Over the middle finger's knuckle, a soft glove needs a piece of back that bends 70° with the joint. An air bellows above it pushes two brackets apart.

Datum: the first bracket's centre on the bellows' axis; X toward the index finger, Y toward the palm, Z toward the fingertip, in mm.

- The brackets rest on its outer face, 12.4 mm below their centres. The second centre is at (-0.5, -1.9, 33.4), tilted back by 6.5° and turned by 2°.
- Studs of 2.2 mm pass at (0, 12.4, ±4.5) and (-0.8, 10.9, 30.3).
- The rear edge meets the hand wrap at z = -25 on the crown; the front edge meets the next panel below the second bracket's centre.
- The side seams to the neighbouring fingers' panels may lie up to 18 mm from the crown.
- An elastic tape takes most of the thrust. This piece must stretch 6 mm for no more than 3 N.

The stretch limit asks for a soft cloth: 1.5 mm neoprene gives about 0.4 N/mm over this joint, so 6 mm costs 2.4 N. The piece is die-cut flat and gets no forming: neoprene is vulcanised, so it would spring back from a warm form. Its seams and the hand bend it to its arch, and the studs clamp it against the flat bracket feet.

The back of the hand isn't round here. I use a 37 mm radius toward the ring finger and 32 mm toward the index at the first bracket, changing to 50 and 23 mm at the second. Straight lines join the two arches, so the cloth bends without having to stretch into a dome.

The panel is about 60 mm long on the crown and 29 to 32 mm wide. Its side edges lie 12.7 to 16.3 mm from the crown. The three holes are 3 mm, so the studs find them even when the sewn cloth has drawn a little.

CAD program (FreeCAD, mm):

```python
"""Middle knuckle panel."""

import math
import FreeCAD as App
import Part
from FreeCAD import Vector

CLOTH = 1.5
STUD_HOLE = 3
SHEET = 1.2
SPAN = 18  # from eye to eye
HEIGHT = 12.5  # from the eye's centre to the bracket's underside
STUD_PITCH = 9
PINCH = 0.1
BACK_Y = HEIGHT - PINCH
FOLD = 1.5
SHOULDER = 1.15
SHORT_FOLDS, LONG_FOLDS = 9, 11
NECK_L = 6
SPIGOT_L = 2.2
COLLAR_GAP = 0.5  # at a neck's mouth, so that the chain can lean
COLLAR_END = SPAN / 2 + SHEET / 2 - NECK_L - COLLAR_GAP
BARB_START = COLLAR_END + COLLAR_GAP + SPIGOT_L
DIGITS = {
    "little": ((-46, 15.5, 216), [(-12.5, 8, -72), (-19.5, 9.5, -54), (-26.5, 11, -46), (-26.5, 11, -46)]),
    "ring": ((-32.5, -16.5, 244.5), [(-2.5, 4, -27), (-6.5, 6, -25), (-12.5, 9, -22), (-12.5, 9, -22)]),
    "middle": ((-4.5, -25, 252), [(5, -3, -11), (2, 3, -9), (-2.5, 9, 0), (-2.5, 9, 0)]),
    "index": ((21.5, -26, 248.5), [(9, -4, -6), (12, 0, 0), (14, 6, 10), (14, 6, 10)]),
    "thumb": ((82, -2, 217.5), [(11, -8, 54), (9, -18, 50), (9, -18, 50)]),
}
TIPS = {"little": (13, 11, 10, 4, 12), "ring": (15, 11.8, 10.5, 6, 13.5), "middle": (14.5, 13.8, 10, 10, 14), "index": (15, 11, 11.5, 7, 13.5), "thumb": (16, 12.5, 9.5, 6, 15.5)}
TIP_TILT = 4  # of the seam, which rises toward the nail
ARCHES = {"little": [(22, 27), (16, 32)], "ring": [(17, 26), (15, 18)], "middle": [(37, 32), (50, 23)], "index": [(61, 38), (41, 22)], "thumb": [(42, 20)]}
EDGES = {
    ("little", 0): ([(0, 9), (1, 13)], [(0, 3.5), (0.5, 9.6), (1, 13.3)]),
    ("little", 1): ([(0, 13), (1, 15.2)], [(0, 13.3), (0.5, 18.5), (0.7, 15.5), (1, 15.2)]),
    ("ring", 0): ([(-0.8, 22.8), (-0.3, 19.8), (0.3, 19), (0.7, 18.1), (1, 20.2)], [(-0.8, 10.6), (0, 13.7), (0.6, 15.6), (1, 16.2)]),
    ("ring", 1): ([(0, 20.2), (0.35, 20), (0.6, 17.5), (1, 17.5)], [(0, 16.2), (0.2, 17.4), (0.55, 18.4), (0.7, 16), (1, 17.5)]),
    ("middle", 0): ([(-0.8, 13.6), (-0.3, 12.7), (0.3, 13), (1, 15.8)], [(-0.8, 16.3), (0.6, 16), (1, 15.7)]),
    ("middle", 1): ([(0, 15.8), (0.2, 17.5), (0.5, 19.5), (0.7, 16.8), (1, 17)], [(0, 15.7), (0.3, 16.5), (0.55, 18), (0.7, 14.5), (1, 17)]),
    ("index", 0): ([(-0.8, 4.2), (-0.3, 7.9), (0.3, 11.4), (0.7, 13), (1, 14.2)], [(-0.8, 19.5), (-0.35, 31), (-0.15, 32), (0.4, 17), (0.7, 13.5), (1, 14.2)]),
    ("index", 1): ([(0, 14.2), (0.55, 20.2), (0.7, 17.5), (1, 17.5)], [(0, 14.2), (0.6, 15), (1, 17.5)]),
    ("thumb", 0): ([(-0.2, 41), (0.15, 30.2), (0.5, 25.6), (0.75, 24), (1, 18.7)], [(-0.2, 9), (1, 18.7)]),
}
CUFF_SEAM = 226
X, Y, Z = Vector(1, 0, 0), Vector(0, 1, 0), Vector(0, 0, 1)


def sin(degrees):
    return math.sin(math.radians(degrees))


def cos(degrees):
    return math.cos(math.radians(degrees))


def between(rows, share):
    """The value of a table at that share, along straight lines."""
    (a, u), (b, v) = next((pair for pair in zip(rows, rows[1:]) if share <= pair[1][0]), rows[-2:])
    return u + (v - u) * (share - a) / (b - a)


def arch(points):
    curve = Part.BSplineCurve()
    curve.interpolate(Points=points, Parameters=[float(n) for n in range(len(points))])
    return curve.toShape()


def bellows_length(folds):
    return (folds - 1) * FOLD + 2 * SHOULDER


def folds_at(k):
    return LONG_FOLDS if k == 2 else SHORT_FOLDS


def seats(digit):
    """The frame of each bracket. Each bellows halves the angle between its two, from barb to barb."""
    start, angles = DIGITS[digit]
    turns = [App.Rotation(Y, spread) * App.Rotation(X, lift) * App.Rotation(Z, roll) for spread, lift, roll in angles]
    centres = [Vector(*start)]
    for k, (a, b) in enumerate(zip(turns, turns[1:])):
        along = a.multVec(Z) + b.multVec(Z)
        centres.append(centres[-1] + along * BARB_START + Vector(along).normalize() * (seat_pitch(k) - 2 * BARB_START))
    return [App.Placement(centre, turn) for centre, turn in zip(centres, turns)]


def seat_pitch(k):
    return SPAN + SHEET + bellows_length(folds_at(k))


def arch_radius(digit, k, side):
    return ARCHES[digit][k][side > 0] if k < len(ARCHES[digit]) else TIPS[digit][0]


def arch_plane(digit, k):
    tilt = TIP_TILT if k == len(ARCHES[digit]) else 0
    return seats(digit)[k] * App.Placement(Vector(0, BACK_Y, 0), App.Rotation(X, tilt))


def twist(digit, k):
    return DIGITS[digit][1][k + 1][2] - DIGITS[digit][1][k][2]


def on_panel(digit, k, share, angle):
    """A point of the cone that the cloth forms from seat k to the next."""
    ends = []
    for n, turn in ((k, angle), (k + 1, angle - twist(digit, k))):
        r = arch_radius(digit, n, turn)
        ends.append(arch_plane(digit, n).multVec(Vector(r * sin(turn), r - r * cos(turn), 0)))
    return ends[0] + (ends[1] - ends[0]) * share


def across_panel(digit, k, share, across):
    """across runs from 0 at the panel's left edge to 1 at its right."""
    left, right = (between(edge, share) for edge in EDGES[digit, k])
    width = (left + right) * across - left
    radius = between([(n, arch_radius(digit, k + n, width)) for n in (0, 1)], share)
    return on_panel(digit, k, share, share * twist(digit, k) + math.degrees(width / radius))


def panel_start(digit, k, across):
    """A finger panel begins at its seat, a knuckle panel at the cuff seam."""
    share = 0
    while k == 0 and abs(short := CUFF_SEAM - across_panel(digit, k, share, across).z) > 1e-8:
        share += short / seat_pitch(k)
    return share


def panel_studs(digit, k):
    """Seat and offset of each stud that passes through this panel."""
    studs = [(seats(digit)[k], STUD_PITCH / 2), (seats(digit)[k + 1], -STUD_PITCH / 2)] + [(seats(digit)[0], -STUD_PITCH / 2)] * (k == 0)
    return [(seat, z) for seat, z in studs if seat.multVec(Vector(0, BACK_Y, z)).z > CUFF_SEAM]


digit = "middle"
k = 0

own, count = seats(digit)[k].inverse(), 24
starts = [(n / 10, panel_start(digit, k, n / 10)) for n in range(11)]
lines = [[own.multVec(across_panel(digit, k, start + (1 - start) * n / count, across)) for n in range(count + 1)] for across, start in starts]
face = Part.makeLoft([Part.Wire([arch(list(row))]) for row in zip(*lines)], False, False, False, 8).Faces[0]

# the cloth thickens toward +y
u0, u1, v0, v1 = face.ParameterRange
normal = face.normalAt((u0 + u1) / 2, (v0 + v1) / 2)
panel = face.makeOffsetShape(math.copysign(CLOTH, normal.y), 1e-5, fill=True)

holes = []
for seat, z in panel_studs(digit, k):
    hole = Part.makeCylinder(STUD_HOLE / 2, 6 * CLOTH, Vector(0, BACK_Y - 3 * CLOTH, z), Y)
    holes.append(hole.transformed((own * seat).toMatrix()))

result = panel.cut(holes)
Part.show(result)
```
